The heating conductor of a braking resistor must have 75 ohm ±5 % cold. It is wound on a 16 mm ceramic tube and ends on two steel caps, 16.72 mm in diameter and 6 mm long, whose rims stand 171.8 mm apart; up to the first 3.5 mm of each cap, from its outer face, is taken by other parts. It gives off 400 W on average and takes bursts of 3.2 kJ in 0.4 s at 780 V, from about 400 °C. Cement will be cast round it, and an earthed wall lies 11.5 mm from the axis, from which live metal must keep 2.5 mm. The line makes 20,000 units a year.

The burst sets the wire's mass, and the tube's length caps it. FeCrAl has high resistivity, 1.35 ohm mm²/m, and stands well over 1,000 °C.

- **Diameter:** 0.5 mm. The 10.9 m needed weighs about 15 g, so 3.2 kJ adds at most 460 K. Wire of 0.4 mm would weigh 0.41 times as much and gain about 1,100 K.
- **Turns:** 209 at 0.8 mm pitch, 167.2 mm long. The 0.3 mm gap fills with cement, and neighbouring turns differ by only 3.7 V.
- **Ends:** half a turn at 4 mm pitch climbs 0.36 mm onto each cap, and another half turn lies on the cap for resistance welding, from 4.3 mm behind its face. The 210 turns between the caps give 74.8 ohm.
- **Clearance:** on the caps the wire reaches 8.86 mm from the axis, 2.6 mm from the wall.

It is coiled from the spool straight onto the capped tube in one layer.

CAD program (CadQuery, mm):

```python
"""Resistance wire."""

from math import ceil
import cadquery as cq

WIRE_D, WIRE_PITCH, TURNS = 0.5, 0.8, 209
END_PITCH = 4  # one steep turn at each end: half of it climbs to the cap, half is welded on it
CORE_D = 16
COIL_D, WOUND_L = CORE_D + WIRE_D, TURNS * WIRE_PITCH
CAP_T = 0.4
CAP_GRIP = 0.08  # interference: each cap is pressed on until its floor meets the core
CAP_D = CORE_D - CAP_GRIP + 2 * CAP_T
CLIMB = (CAP_D - CORE_D) / 2
WIRE_START = cq.Vector(COIL_D / 2 + CLIMB, 0, -WOUND_L / 2 - END_PITCH)


def coils():
    """The winding from cap to cap: turns, radius and pitch of each stretch."""
    end = [(0.5, COIL_D / 2 + CLIMB, END_PITCH), (0.5, COIL_D / 2 + CLIMB / 2, END_PITCH)]
    return [*end, (TURNS, COIL_D / 2, WIRE_PITCH), *reversed(end)]


path, start = [], WIRE_START
for turns, radius, pitch in coils():
    helix = cq.Wire.makeHelix(pitch, min(turns, 1) * pitch, radius, center=cq.Vector(-radius, 0, 0))
    turn = helix.Edges()[0]
    for _ in range(ceil(turns)):
        angle = 0 if start.x > 0 else 180
        path.append(turn.moved(cq.Location(start, cq.Vector(0, 0, 1), angle)))
        start = path[-1].endPoint()

winding = (
    cq.Workplane(cq.Plane(origin=WIRE_START, xDir=(1, 0, 0), normal=path[0].tangentAt(0)))
    .circle(WIRE_D / 2)
    .sweep(cq.Wire.assembleEdges(path), isFrenet=True, transition="transformed", clean=False)
)

result = winding
```
